In a disinfection robot's lamp tower, two posts join floor and cap, one on each side. An arm turns between them.

From the tower's axis, with angles off straight ahead (the other side is mirrored):
- Floor and cap plates are 512 mm apart, with holes for M6 at radius 139, at 90.5° and 125°. Both have 18 mm cable holes at radius 135: at 99.5° for the lamp leads and at 113.5° for the signals.
- A 2 mm outer sleeve lies at radius 148 to 150. It has holes for M4 at 92° and 125°, 32 and 80 mm above the floor.
- A 26 mm UV tube stands at radius 117, 82°. It needs a flat seat behind it for a 24 mm mirror that faces forward, 18° toward the centre line.
- The arm's axis is 38 mm behind the tower's. Its shoulder sweeps a radius of 102 mm and wants 10 mm of air.
- Signal cables and lamp leads climb inside, apart from each other.
- A side push of 100 N at the cap is shared by both posts.
- 120 a year.

Nearly every demand along the post is the same at each height, so the shape belongs in the cross-section. I make it an extrusion in 6063 aluminium with 2.5 mm walls, sawn to 512 mm and powder coated.

The section is a 48° piece of a ring, from radius 110 to 148, where the sleeve lies on it. Two cuts shape its inside: a flat 15 mm behind the lamp's axis for the mirror, and a hollow of radius 114 about the arm's axis, which gives the shoulder 12 mm. A web parts the inside into a front way for lamp leads and a rear one for signals.

Thicker ribs at the two screw angles hold M6 threads, 18 mm deep, in each end, and the sleeve's M4 threads. Those begin 30 mm from the end, so the two never meet.

Both ends are drilled alike. Turned over, the left post is the right one, and a single part serves both sides.

The model, in CadQuery:

```python
"""Tower post. Alike at both ends: turned over, it is the right post.

The origin is on the tower's axis, halfway up the post; x points to the middle of the section, 111 degrees off straight ahead.
"""

import math
import cadquery as cq

TOWER_R, SLEEVE_T, FLOOR_Z, FLOOR_T = 150, 2, 880, 10
FLOOR_TOP = FLOOR_Z + FLOOR_T
CAP_Z = 1402
POST_ANGLE, POST_SPAN, POST_R, SHOULDER_SWEEP = 111, 24, 110, 114
CRADLE_R = 15
LAMP_R, LAMP_ANGLE = 117, 82
MIRROR_W = 24
LAMP_AIM = -18
ARM_X = -38


def polar(radius, degrees, centre=(0, 0)):
    return (centre[0] + radius * math.cos(math.radians(degrees)), centre[1] + radius * math.sin(math.radians(degrees)))


SLEEVE_SCREWS = [(u, v) for u in (POST_ANGLE - 19, POST_ANGLE + 14) for v in (FLOOR_TOP + 32, FLOOR_TOP + 80)]  # angle off straight ahead, height above the ground


def radial(angle, radius):
    return cq.Plane(origin=(*polar(radius, angle), 0), xDir=(*polar(1, angle + 90), 0), normal=(*polar(1, angle), 0))


POST_PORTS = (-20.5, 14)
POST_WEB = -5
POST_L = CAP_Z - FLOOR_TOP


def bar(u0, u1, v0, v1):
    return cq.Workplane("XY").box(u1 - u0, v1 - v0, POST_L).translate(((u0 + u1) / 2, (v0 + v1) / 2, 0))


def turned(body, angle):
    return body.rotate((0, 0, 0), (0, 0, 1), angle)


def shape(inset):
    """The post's outline, dished for the arm's shoulder, with a flat for the lamp's mirror."""
    outer, wall = TOWER_R - SLEEVE_T, 2.5
    apex = (inset / math.sin(math.radians(POST_SPAN)), 0)
    wedge = (
        cq.Workplane("XY")
        .polyline([apex, polar(200, -POST_SPAN, apex), polar(200, POST_SPAN, apex)])
        .close()
        .extrude(POST_L / 2, both=True)
    )
    lamp = turned(bar(-CRADLE_R - inset, CRADLE_R, -MIRROR_W, MIRROR_W), LAMP_AIM - POST_ANGLE)
    shoulder = (
        cq.Workplane("XY")
        .pushPoints([polar(ARM_X, -POST_ANGLE)])
        .circle(SHOULDER_SWEEP + inset)
        .extrude(POST_L / 2, both=True)
    )
    body = (
        cq.Workplane("XY")
        .circle(outer - inset)
        .circle(POST_R + inset)
        .extrude(POST_L / 2, both=True)
        .intersect(wedge)
        .cut(lamp.translate((*polar(LAMP_R, LAMP_ANGLE - POST_ANGLE), 0)))
        .cut(shoulder)
    )
    if inset:
        body = (
            body.cut(turned(bar(0, outer, -wall / 2, wall / 2), POST_WEB))
            .cut(turned(bar(0, outer, -6, 6), POST_PORTS[1]))  # ribs for the end screws and the sleeve's
            .cut(turned(bar(132, TOWER_R + 10, -15, 8).edges("|Z").fillet(4), POST_PORTS[0]))
        )
    return body


# A hollow extrusion
post = shape(0).cut(shape(2.5))

for end in (1, -1):
    post = post.cut(
        cq.Workplane("XY", origin=(0, 0, end * POST_L / 2))
        .pushPoints([polar(139, angle) for angle in POST_PORTS])
        .circle(6 / 2)
        .extrude(-end * 18)
    )
    for angle, z in SLEEVE_SCREWS:
        post = post.cut(
            cq.Workplane(radial(angle - POST_ANGLE, TOWER_R - 8))
            .pushPoints([(0, end * (z - FLOOR_TOP - POST_L / 2))])
            .circle(4 / 2)
            .extrude(8)
        )

result = post
```
